- Insulates a coil from the iron of a motor's stator slot. Datum: the motor's axis.
- The slot is 4.7 mm wide at radius 27.7 and 9.2 mm wide at radius 40.5, where its floor corners have a radius of 1.25 mm. Below radius 27.7 the tooth tips close it to a 2.2 mm mouth.
- The stack is 51 mm long, with sharp punched edges at both ends.
- The coil has 90 turns of 0.63 mm enamelled wire at 460 V and needs as much of the slot as it can get.
- A separate closure lies across the mouth, inside this part.
- UL 1004 asks 2.4 mm of creepage between wire and iron.
- Insulation class B, 130 °C; varnished in place.
- 27,000 a year.

Creepage sets the length. The liner is 57 mm long, 3 mm out of the stack at each end. A path from wire to iron runs along those 3 mm and across the 0.25 mm edge: 3.25 mm against the 2.4 mm asked.

It is one strip of polyester film, 0.25 mm thick, folded to a U. The back lies on the slot's floor, and the legs follow the teeth up to their tips at radius 27.7, so no wire faces bare iron along the sides. There the closure takes over and laps inside the legs. The thin film takes only 0.5 mm of the slot's width.

The folds have an outer radius of 1.25 mm, the same as the slot's corners, so the film lies close and wastes no room. The strip is cut by laser and folded hot over a form, because polyester folded cold springs open again.

The part in CadQuery (millimetres):

```python
"""Slot liner. Polyester film, folded to the slot up to the tooth tips, and standing out at both ends."""

import math
import cadquery as cq

SHEET_T = 0.5
SHEETS = 102
STACK_L = SHEETS * SHEET_T
SLOTS = 18
TOOTH = 5
SLOT_TOP = 27.7
SLOT_FLOOR = 40.5
SLOT_R = 1.25
LINER_T = 0.25
CUFF = 3  # the liner stands so far out of the stack at each end, for the creepage from wire to iron that UL 1004 asks at 460 V
LINER_L = STACK_L + 2 * CUFF
SLOT_PITCH = 360 / SLOTS


def slope(angle):
    return math.tan(math.radians(angle))


def slot_half(x, inset=0.0):
    """Half the width of a slot at x along its middle, inset from the teeth."""
    return x * slope(SLOT_PITCH / 2) - (TOOTH / 2 + inset) / math.cos(math.radians(SLOT_PITCH / 2))


LINER = dict(back=SLOT_FLOOR, tips=SLOT_TOP, inset=0, thickness=LINER_T, radius=SLOT_R)


def folded_film(back, tips, inset, thickness, radius):
    """The section of a film that is folded to a U: its back lies across the slot, and its legs run along the teeth, inset from them, to their tips."""
    inside, lean = back - thickness, thickness * math.sin(math.radians(SLOT_PITCH / 2))
    outer = [(x, slot_half(x, inset)) for x in (tips, back)]
    inner = [(x, slot_half(x, inset + thickness)) for x in (inside, tips + lean)]
    points = [(x, -y) for x, y in outer] + outer[::-1] + inner[::-1] + [(x, -y) for x, y in inner]
    return (
        cq.Sketch()
        .polygon(points + points[:1])
        .vertices(">>X[-2]")
        .fillet(radius - thickness)
        .reset()
        .vertices(">X")
        .fillet(radius)
        .reset()
    )


liner = (
    cq.Workplane("XY", origin=(0, 0, -CUFF))
    .placeSketch(folded_film(**LINER))
    .extrude(LINER_L)
)

result = liner
```
